In a robot's forearm drive, a servo motor turns a strain wave gear directly. The two must be held in line, exactly 19 mm from flange to flange, in the front wall of a cast housing.

z = 0 is the wall's front face, z forward. The wall has an 84 H7 bore, and eight M5 threads on a 96 circle.

- Gear, in front: flange 107 across, with eight through holes on the same 96 circle; its rear spigot is 67 across and 4 long. Its flange seats at z = 14.
- Motor, behind: square flange of 60, its corners rounded to 80 across, pilot 50 across and 3 long, four holes for M5 on a 70 circle, shaft 14. It comes from behind, and its flange lies inside the 84 bore.
- A tubular housing of 108 bore goes over this part afterwards, and must be free to shift 0.1 mm sideways.

The gear's peak torque is 137 N m, and it is greased. One per arm, 40 a year.

Alignment is the whole task, so the part is a turned disc whose seats share one axis: a spigot for the wall, a register for the gear and a bore for the motor. It is cut from 6061 in two chuckings, then drilled and tapped from both sides.

The disc is 14 thick in front of the wall, and the spigot goes 5 into it. Together they make the 19 mm between the flanges. The spigot is 83.96 across. The 50 mm bore runs right through and takes the motor's pilot at the rear; in front it opens to 67, 4.5 deep, for the gear's spigot.

Eight 5.5 mm holes let the gear's screws pass into the wall, so gear and plate are clamped together. At 137 N m on a radius of 48, each screw's share is 357 N. The four M5 threads for the motor are blind, 9 deep, so grease can't leak along them.

The rim is 107.7 across, which leaves the tubular housing 0.3 mm in diameter to find its own centre.

The model, in CadQuery:

```python
"""Roll motor plate."""

import math
import cadquery as cq

LEAD = 0.5  # lead-in chamfer
SLIP = 0.04  # taken off a pilot's diameter
POINT = 140  # drill point angle
PITCH = 0.8
TAP_DRILL = 4.2
CLEAR = 5.5
ROLL_MOTOR_BOLTS, ROLL_MOTOR_SCREW, ROLL_MOTOR_PILOT = 70, 5, 50
ROLL_GEAR_SPIGOT, ROLL_GEAR_SPIGOT_L = 67, 4
ROLL_GEAR_BOLTS = (8, 96)
ELBOW_BORE = 84
ROLL_PLATE_D, ROLL_PLATE_THICK, ROLL_PLATE_SPIGOT = 108, 14, 5
ROLL_HOUSING_PLAY = 0.3  # its bearing centres it before the screws are tightened

PLATE_R, PLATE_SPIGOT = (ROLL_PLATE_D - ROLL_HOUSING_PLAY) / 2, (ELBOW_BORE - SLIP) / 2
RECESS_Z = ROLL_PLATE_THICK - ROLL_GEAR_SPIGOT_L - 0.5
ROLL_PLATE_OUTLINE = [
    (ROLL_MOTOR_PILOT / 2, -ROLL_PLATE_SPIGOT),
    (PLATE_SPIGOT, -ROLL_PLATE_SPIGOT),
    (PLATE_SPIGOT, 0),
    (PLATE_R, 0),
    (PLATE_R, ROLL_PLATE_THICK),
    (ROLL_GEAR_SPIGOT / 2, ROLL_PLATE_THICK),
    (ROLL_GEAR_SPIGOT / 2, RECESS_Z),
    (ROLL_MOTOR_PILOT / 2, RECESS_Z),
]

part = (
    cq.Workplane("XZ")
    .polyline(ROLL_PLATE_OUTLINE)
    .close()
    .revolve(360, (0, 0, 0), (0, 1, 0))
    .faces("<Z or >Z")
    .edges()
    .chamfer(LEAD)
)

# gear screws
count, circle = ROLL_GEAR_BOLTS
part = part.cut(
    cq.Workplane("XY")
    .polarArray(circle / 2, 180 / count, 360, count)
    .circle(CLEAR / 2)
    .extrude(ROLL_PLATE_THICK)
)

# motor screws
depth = 9
end = depth + 3 * PITCH
slope = math.tan(math.radians(90 - POINT / 2))
tapped = (
    cq.Workplane("XZ", origin=(0, 0, -ROLL_PLATE_SPIGOT))
    .polyline([
        (0, 0),
        (ROLL_MOTOR_SCREW / 2, 0),
        (ROLL_MOTOR_SCREW / 2, depth),
        (TAP_DRILL / 2, depth),
        (TAP_DRILL / 2, end),
        (0, end + TAP_DRILL / 2 * slope),
    ])
    .close()
    .revolve(360, (0, 0, 0), (0, 1, 0))
)
part = part.cut(
    cq.Workplane("XY")
    .polarArray(ROLL_MOTOR_BOLTS / 2, 45, 360, 4)
    .eachpoint(lambda loc: tapped.val().moved(loc))
)

result = part
```
